This cover closes the cable side of a robot's forearm and carries a small vacuum unit on its outside.

Positions are given from the wrist centre, along the forearm and up, and from the forearm's middle plane:

- The casting's flat rim lies 39 mm from the middle plane. It runs from 46 mm ahead of the wrist centre to 155 mm behind.
- M3 threads: 40 ahead at mid-height, and 58 behind, 41 up and down, all three right through a cheek 4.5 mm thick, behind which the wrist moves; 141 behind, 37 up and down, 6 mm deep.
- Wires beneath rise to 48 mm from the middle plane.
- The vacuum unit weighs 70 g and has a flat back, 46 mm long and 48 mm high. Two M3 screws, 2 mm behind the wrist centre and 19 mm up and down, reach 4 mm past that back.
- The unit is removed for cleaning. Indoors, IP40.
- Yearly need: 40.

The wires set the height. The flat top stands 51 mm from the middle plane and the wall is 2 mm, so the inside clears them by 1 mm. The sides lean in by 22° and end in a large edge radius. The rear part has a raised field, 6 mm proud.

PA12 is too soft for M3 threads that are often undone. Two 9 mm bosses under the flat top therefore have 4 mm holes for heat-set inserts, which take the vacuum unit's screws.

Five sunk wells hold the cover's own screws. Their seats lie 4 mm above the rim, so M3 × 8 screws go 4 mm into the casting.

The cover is sintered from nylon powder and painted. Bosses, wells and raised field then come in one piece without a mould, which 40 a year would not repay.

CAD program (FreeCAD, mm):

```python
"""Forearm cable cover."""

from math import acos, atan2, cos, degrees, hypot, radians, sin, tan
import FreeCAD as App
import Part
from FreeCAD import Vector

CLEAR = {3: 3.4, 4: 4.5, 5: 5.5, 6: 6.6, 8: 9, 10: 11}  # ISO 273, medium
COVER_WALL = 2


def polar(radius, angle, centre=(0, 0)):
    return centre[0] + radius * cos(radians(angle)), centre[1] + radius * sin(radians(angle))


CENTRE = (0, 0)
FOREARM_SIDE, FOREARM_RIM = 51, 39  # cable side
FOREARM_COVER = [(*CENTRE, 46), (133, -28.5, 20), (133, 28.5, 20)]
FOREARM_BLISTER, BLISTER_R, BLISTER_PROUD, BLISTER_SIZE = ((80, 134), (-3, 33)), 13, 6, (10, 9)  # along and up; height and edge
FOREARM_COVER_SCREWS = [(-40, 0), (58, 41), (58, -41), (141, 37), (141, -37)]
EJECTOR_SCREWS = [(2, -19), (2, 19)]


def side_view(discs, x=0, inset=0):
    """A wire of arcs and their common tangents at x, anticlockwise round discs (y, z, r)."""
    discs = [(u, v, r - inset) for u, v, r in discs]
    normals = [degrees(atan2(b[1] - a[1], b[0] - a[0]) - acos((a[2] - b[2]) / hypot(b[0] - a[0], b[1] - a[1])))
               for a, b in zip(discs, discs[1:] + discs[:1])]
    edges = []
    for k, (u, v, r) in enumerate(discs):
        enter, leave, ahead = normals[k - 1], normals[k], discs[(k + 1) % len(discs)]
        turn = (leave - enter) % 360
        start, middle, end = (Vector(x, *polar(r, enter + turn * t, (u, v))) for t in (0, 0.5, 1))
        edges.append(Part.Arc(start, middle, end).toShape())
        edges.append(Part.makeLine(end, Vector(x, *polar(ahead[2], leave, ahead[:2]))))
    return Part.Wire(edges)


def corners(us, vs, r):
    """The four discs of a rectangle with round corners."""
    (u0, u1), (v0, v1) = sorted(us), sorted(vs)
    return [(u0 + r, v0 + r, r), (u1 - r, v0 + r, r), (u1 - r, v1 - r, r), (u0 + r, v1 - r, r)]


def rod(span, d, points):
    """Cylinders along X at the points (y, z)."""
    return Part.makeCompound([Part.makeCylinder(d / 2, span[1] - span[0], Vector(span[0], y, z), Vector(1, 0, 0))
                              for y, z in points])


def dome(discs, x, size, wall=0):
    """A crowned cap on the plane at x, whose edge is a quarter ellipse; with wall, the room inside it."""
    height, edge = size
    sections = [side_view(discs, x + (height - wall) * sin(radians(a)), wall + (edge - wall) * (1 - cos(radians(a))))
                for a in (5, 25, 45, 65, 85)]
    return Part.makeLoft(sections, True, False, False, 8)


def screw_wells(cover, level, points, size, seat, skin):
    """Bosses inside a cover, each with a sunk seat for its screw's head."""
    well = 1.5 * size + 2
    bosses = rod((level, level + 70), well + 3, points).common(skin)
    cover = cover.fuse(bosses).removeSplitter()
    cover = cover.cut(rod((level + seat, level + 70), well, points))
    return cover.cut(rod((level - 1, level + 70), CLEAR[size], points))


def forearm_cover_body(wall=0):
    top = FOREARM_SIDE - wall
    taper = (top - FOREARM_RIM) * tan(radians(22))
    body = Part.makeLoft([side_view(FOREARM_COVER, FOREARM_RIM, wall),
                          side_view(FOREARM_COVER, top, wall + taper)], True, True)
    top_edges = [e for e in body.Edges if all(abs(v.X - top) < 1e-4 for v in e.Vertexes)]
    body = body.makeFillet(14 - wall, top_edges)
    blister = dome(corners(*FOREARM_BLISTER, BLISTER_R), FOREARM_SIDE + BLISTER_PROUD - BLISTER_SIZE[0], BLISTER_SIZE, wall)
    return body.fuse(blister).removeSplitter()


def forearm_cover():
    cover = forearm_cover_body().cut(forearm_cover_body(COVER_WALL))
    return screw_wells(cover, FOREARM_RIM, FOREARM_COVER_SCREWS, 3, 4, forearm_cover_body(1))


cover = forearm_cover()
cover = cover.fuse(rod((FOREARM_SIDE - 7, FOREARM_SIDE - 1), 9, EJECTOR_SCREWS))
cover = cover.cut(rod((FOREARM_SIDE - 7, FOREARM_SIDE), 4, EJECTOR_SCREWS))  # for M3 heat-set inserts

result = cover.removeSplitter()
Part.show(result)
```
